- Removable front and sides of a box that keeps spray off a cleaning robot's power electronics.
- Two fixed plates form the box's top and bottom. Each is 508 mm wide and stands 113 mm out from an upright panel, with 3 mm radii at the front corners. Their outer faces are 133 mm apart.
- The panel offers two M5 threads, 265 mm to each side of the centreline and half way up the box.
- Workshop staff take the cover off from the front, often with one hand.
- Occasional splashes of water and detergent; no load.
- 150 a year.

With top and bottom already closed, one strip bent round the front can do the rest. I cut it from 1.5 mm aluminium and bend it four times: a front, two sides and two flanges that lie on the panel. It weighs about 0.4 kg, easy to hold in one hand, and needs no paint against splashes.

The strip is 133 mm high, level with the outer faces of both plates. Inside, it clears their edges by 0.3 mm, so it slides on without a fight and still leaves only a narrow gap. The bends have a 1.5 mm inner radius, tighter than the plates' 3 mm corners, so the corners can't hold the cover off.

Each flange ends 272 mm from the centreline, 7 mm past its screw. Two screws are enough for a cover without load, but plain 5.5 mm holes don't suit taking it off with one hand: both screws must come right out, and nothing then holds the cover up, so it drops while the hand is still on the driver. Each flange therefore has a keyhole: a 5.5 mm slot that runs from the screw 10 mm down into an 11 mm opening, which lets a 9.5 mm button head pass. The slackened screws carry the cover until the hand lifts it 10 mm and pulls it forward off them. The opening is cut out through the flange's outer edge, as only a 1.5 mm sliver would be left there. Its inner edge lies 2.2 mm from the bend and may be drawn a little, which the 0.75 mm round the head allows. The gap has no seal, so this stops splashes but not a hose.

The part in FreeCAD (millimetres):

```python
"""Box cover, drawn where it stands on the robot: x = 0 is the centreline, +y is forward and z = 0 is the floor.

The panel's face lies at y = 179, and the box's underside at z = 425."""

import FreeCAD as App
import Part
from FreeCAD import Vector

SIDES = (-1, 1)
CLEAR = {3: 3.4, 4: 4.5, 5: 5.5, 6: 6.6, 8: 9, 10: 11}  # ISO 273, medium
PANEL_Y = 174
PANEL_T = 5
PANEL_FACE = PANEL_Y + PANEL_T
BOX_HALF = 254
BOX_Z = (425, 558)
BOX_FRONT = 292
COVER_T = 1.5
COVER_FLANGE = 18
BOX_MID = 492
COVER_LIFT, HEAD_OPENING = 10, 11  # the cover lifts this far off its screws, whose 9.5 mm heads then pass the openings


def mirrored(points):
    """A figure's right half, and its left half after it."""
    return points + [(-p[0], *p[1:]) for p in points[::-1]]


def bend(shape, corners, r):
    """Rounds the upright edges at these corners in plan, on both sides of the centreline."""
    edges = [e for e in shape.Edges
             if any(abs(abs(e.CenterOfMass.x) - x) < 0.01 and abs(e.CenterOfMass.y - y) < 0.01 for x, y in corners)]
    return shape.makeFillet(r, edges)


def slot(a, b, width, depth):
    """A slot between two centres, cut along +y."""
    along = (b - a).normalize() * (width / 2)
    across = along.cross(Vector(0, 1, 0))
    wire = Part.Wire([
        Part.LineSegment(a + across, b + across).toShape(),
        Part.Arc(b + across, b + along, b - across).toShape(),
        Part.LineSegment(b - across, a - across).toShape(),
        Part.Arc(a - across, a - along, a + across).toShape(),
    ])
    return Part.Face(wire).extrude(Vector(0, depth, 0))


COVER_SCREWS = [(s * (BOX_HALF + COVER_FLANGE - 7), BOX_MID) for s in SIDES]

x, foot = BOX_HALF + COVER_T / 2 + 0.3, PANEL_FACE + COVER_T / 2
front = BOX_FRONT + COVER_T / 2 + 0.3
h = COVER_T / 2
inside = [(BOX_HALF + COVER_FLANGE, foot - h), (x - h, foot - h), (x - h, front - h)]
outside = [(BOX_HALF + COVER_FLANGE, foot + h), (x + h, foot + h), (x + h, front + h)]
outline = mirrored(inside) + mirrored(outside)[::-1]
section = Part.makePolygon([Vector(px, py, BOX_Z[0]) for px, py in outline + outline[:1]])
cover = Part.Face(section).extrude(Vector(0, 0, BOX_Z[1] - BOX_Z[0]))
cover = bend(cover, [inside[1], outside[2]], 2 * COVER_T)
cover = bend(cover, [outside[1], inside[2]], COVER_T)

# keyholes, open at the flanges' outer edges
for s, (x0, z) in zip(SIDES, COVER_SCREWS):
    screw = Vector(x0, foot - 3, z)
    head = screw - Vector(0, 0, COVER_LIFT)
    cover = cover.cut(slot(head, screw, CLEAR[5], 6))
    cover = cover.cut(slot(head, head + Vector(s * COVER_FLANGE, 0, 0), HEAD_OPENING, 6))

result = cover.removeSplitter()
Part.show(result)
```
